A powered knee is open in front, where its motor driver sits. A cover must keep fingers and clothing out, and come off for service. Origin at the knee's axis: x forward, y up.
- It closes the gap from the top plate's front edge (28, 73) to the front bar's upper edge (70, 21).
- The side plates' inner faces are 103 mm apart. Each has two 3.4 mm holes, at (63, 28.1) and (33.8, 63.6), for M3 screws from outside.
- The driver below reaches 67 mm from the axis, between 29° and 55° above forward.
- No load but knocks and handling; indoors, dry.
- Four are needed each year.

Four covers a year don't pay for a mould, so this one is printed in ABS. Its section is the same from side to side, which lets it stand on one end in the printer without supports.

The skin is a single arc, about 1.8 mm thick, from the top plate's edge to the bar's. Over the driver its outside lies about 74 mm from the axis, and so clears it. At 102.7 mm wide it slips between the side plates with 0.15 mm a side. A print of this length can come out as much as 0.5 mm over, so it is measured before the inserts go in, and an end is sanded down if need be.

Two round ribs, 7.4 mm thick, run the full width inside. They stiffen the thin skin, and their ends take the screws: a 4 mm hole, 7 mm deep, for a heat-set M3 insert, because threads cut in the plastic would wear with each service. Where the ribs meet the skin the corners are filleted. A shallow seam runs over the outside.

CAD program (CadQuery, mm):

```python
"""Front cover. Closes the knee between top plate and front bar, over the driver."""

import math
import cadquery as cq


def polar(radius, angle):
    return radius * math.cos(math.radians(angle)), radius * math.sin(math.radians(angle))


INSERT_HOLE = 4
PLATE = 4.5
LOWER_IN = 46.5  # inner faces of the knee's lower side plates, which swing inside the two that hold this cover
UPPER_IN = LOWER_IN + PLATE + 0.5
KNEE_TOP = 73
CROSS_FRONT = 28
EXTENSION_PAD = 3
BAR_FRONT = 70
BAR_HIGH = 18
BROW = [(BAR_FRONT, EXTENSION_PAD + BAR_HIGH), (54, 50.5), (CROSS_FRONT, KNEE_TOP)]
BROW_SCREWS, BROW_WALL = [polar(69, 24), polar(72, 62)], 1.8

BROW_HALF, BROW_SEAM_AT, BROW_SEAM = UPPER_IN - 0.15, -8, (1.2, 0.4)  # the seam over the outside: its z, then how wide and deep it is

(x0, y0), (x1, y1), (x2, y2) = BROW
skin = [(x0 - 0.1, y0 + 0.3), BROW[1], (x2 + 0.3, y2 - 0.2)]
arc, (wide, deep) = cq.Edge.makeThreePointArc(*(cq.Vector(*p) for p in skin)), BROW_SEAM
radius, centre = arc.radius(), arc.arcCenter()

cover = (
    cq.Workplane("XY")
    .moveTo(*skin[0])
    .threePointArc(skin[1], skin[2])
    .lineTo(x2 + 0.3, y2 - 2.4)
    .threePointArc((x1 - 0.8 * BROW_WALL, y1 - 0.6 * BROW_WALL), (x0 - 2, y0 + 0.3))
    .close()
    .extrude(BROW_HALF, both=True)
    .edges("|Z")
    .fillet(0.5)
)

vee = (
    cq.Workplane("XZ", origin=centre.toTuple())
    .polyline([
        (radius - deep, BROW_SEAM_AT),
        (radius + deep, BROW_SEAM_AT - wide),
        (radius + deep, BROW_SEAM_AT + wide),
    ])
    .close()
    .revolve(360, (0, 0, 0), (0, 1, 0))
)
cover = cover.cut(vee)

for x, y in BROW_SCREWS:
    boss = cq.Workplane("XY").center(x, y).circle(3.7).extrude(BROW_HALF, both=True)
    cover = (
        cover.union(boss)
        .edges("|Z")
        .edges(cq.selectors.BoxSelector((x - 4, y - 4, -1), (x + 4, y + 4, 1)))
        .fillet(0.8)
    )

for side in (-1, 1):
    inserts = (
        cq.Workplane("XY", origin=(0, 0, side * BROW_HALF))
        .pushPoints(BROW_SCREWS)
        .circle(INSERT_HOLE / 2)
        .extrude(-side * 7)
    )
    cover = cover.cut(inserts)

result = cover
```
